Ten of these plates, stacked at 2.8 mm pitch in each of a breaker's three poles, split and cool the arc when up to 50 kA is interrupted; that makes 1.8 million a year. Two insulating cheeks, 1.5 mm thick and 22.6 mm apart, hold each plate through slots of 3.1 x 1.3 mm, 5 mm in front of and behind the stack's centre, inside a pocket 27.4 mm wide that leaves 10.4 mm to the front and to the back. A 5 mm thick contact arm sweeps up through the stack on its middle line, entering from the front and reaching 1.2 mm past the centre.

At this number the plate has to come from the press in one flat outline. I blank it from 1.2 mm DC01 steel, which fits the 1.3 mm slots, and zinc plate it. Steel is magnetic, so it pulls the arc in, and 1.6 mm gaps between the plates cut it into short arcs.

- **Body:** 22.6 x 20.5 mm, which fills the space between the cheeks and nearly the whole pocket, for the most cooling surface.
- **Notch:** 9 mm wide at the mouth and 8 mm near the centre, so the arm passes with about 1.5 mm on each side. From 1 mm past the centre it closes to a V, 14.8 mm deep in all. The arm's end runs 0.2 mm into this taper, where its corners still clear the plate by at least 0.9 mm. The arc is drawn into the V, away from the contacts.
- **Tabs:** four, each 3 mm wide. They stand 0.8 mm out of the cheeks and are staked to 4 mm width. The heads take 26.8 mm of the pocket's 27.4 mm.

The model, in OpenSCAD:

```openscad
// Arc plate.

$fn = 96;

SIDES = [-1, 1];
CHUTE_L = 20.5;
CHUTE_W = 22.6;
CHEEK_T = 1.5;
PLATE_T = 1.2;
TAB_W = 3;
TAB_Y = [-5, 5];

staked = true;

x = CHUTE_W / 2;
y = CHUTE_L / 2;
reach = CHUTE_W / 2 + CHEEK_T;
w = staked ? TAB_W + 1 : TAB_W;
proud = staked ? 0.6 : 0.8;
eps = 0.01;

// Rounds every corner of a 2D shape, inner and outer, to radius r.
module rounded(r) {
    offset(r = r) offset(r = -2 * r) offset(delta = r) children();
}

module rect(x0, x1, y0, y1) {
    translate([x0, y0]) square([x1 - x0, y1 - y0]);
}

module tab() {
    rect(x - eps, reach + proud, -TAB_W / 2, TAB_W / 2);
    rect(reach, reach + proud, -w / 2, w / 2);
}

module splitter() {
    linear_extrude(height = PLATE_T) {
        rounded(1)
            polygon([
                [-x, -y], [-4.5, -y], [-4, 1], [0, 5], [4, 1],
                [4.5, -y], [x, -y], [x, y], [-x, y]
            ]);
        // tabs, spread outside the cheeks
        for (i = SIDES, tab_y = TAB_Y)
            translate([0, tab_y])
                scale([i, 1])
                    tab();
    }
}

splitter();
```
